Twelve M16 screws of class 12.9 clamp a robot's aluminium arm to its shoulder reducer. Their heads would sink into the aluminium, so something must spread the force.

- Screws on a 186 mm circle, in three groups of four, 20° apart within a group; group centres at 30°, 150° and 270°.
- Heads 24 mm across, about 120 kN preload each.
- The aluminium floor below is milled flat over 231 mm diameter and may carry 150 MPa.
- Screws are 60 mm long. They pass 25 mm of aluminium and need at least 24 mm of thread beyond it.
- 300 a year.

Directly under a head, 120 kN acts on only 212 mm², or about 570 MPa. Aluminium can't hold that, but 450 HB wear plate can.

One ring for all twelve screws can't turn or be left out as loose washers can. It is laser cut from 9.53 mm plate. Spreading at 45° through that thickness, each force reaches a circle of 43 mm. The four circles of a group overlap and cover about 4,240 mm²: 480,000 / 4,240 = about 113 MPa on the casting.

The ring runs from 142 to 230 mm diameter, which leaves 22 mm either side of the bolt circle, just enough for that spread. The outside also drops into the milled floor with 0.5 mm to spare all round. The holes are 17.5 mm. With this thickness the screws still have 25 mm of thread in the reducer.

The model, in CadQuery:

```python
"""Shoulder bolt ring."""

import math
import cadquery as cq

CLEAR = {3: 3.4, 4: 4.5, 5: 5.5, 6: 6.6, 8: 9, 10: 11, 12: 13.5, 16: 17.5, 20: 22}  # ISO 273
GROUPED = tuple(group + step for group in (30, 150, 270) for step in (-30, -10, 10, 30))

bore, outside, width = 142, 230, 9.53
output_circle, output_angles, output_bolt = 186, GROUPED, 16


def polar(radius, angle):
    return radius * math.cos(math.radians(angle)), radius * math.sin(math.radians(angle))


ring = (
    cq.Workplane("XY")
    .circle(outside / 2)
    .circle(bore / 2)
    .extrude(width)
)

output_bolts = (
    cq.Workplane("XY", origin=(0, 0, -1))
    .pushPoints([polar(output_circle / 2, angle) for angle in output_angles])
    .circle(CLEAR[output_bolt] / 2)
    .extrude(width + 2)
)

result = ring.cut(output_bolts)
```
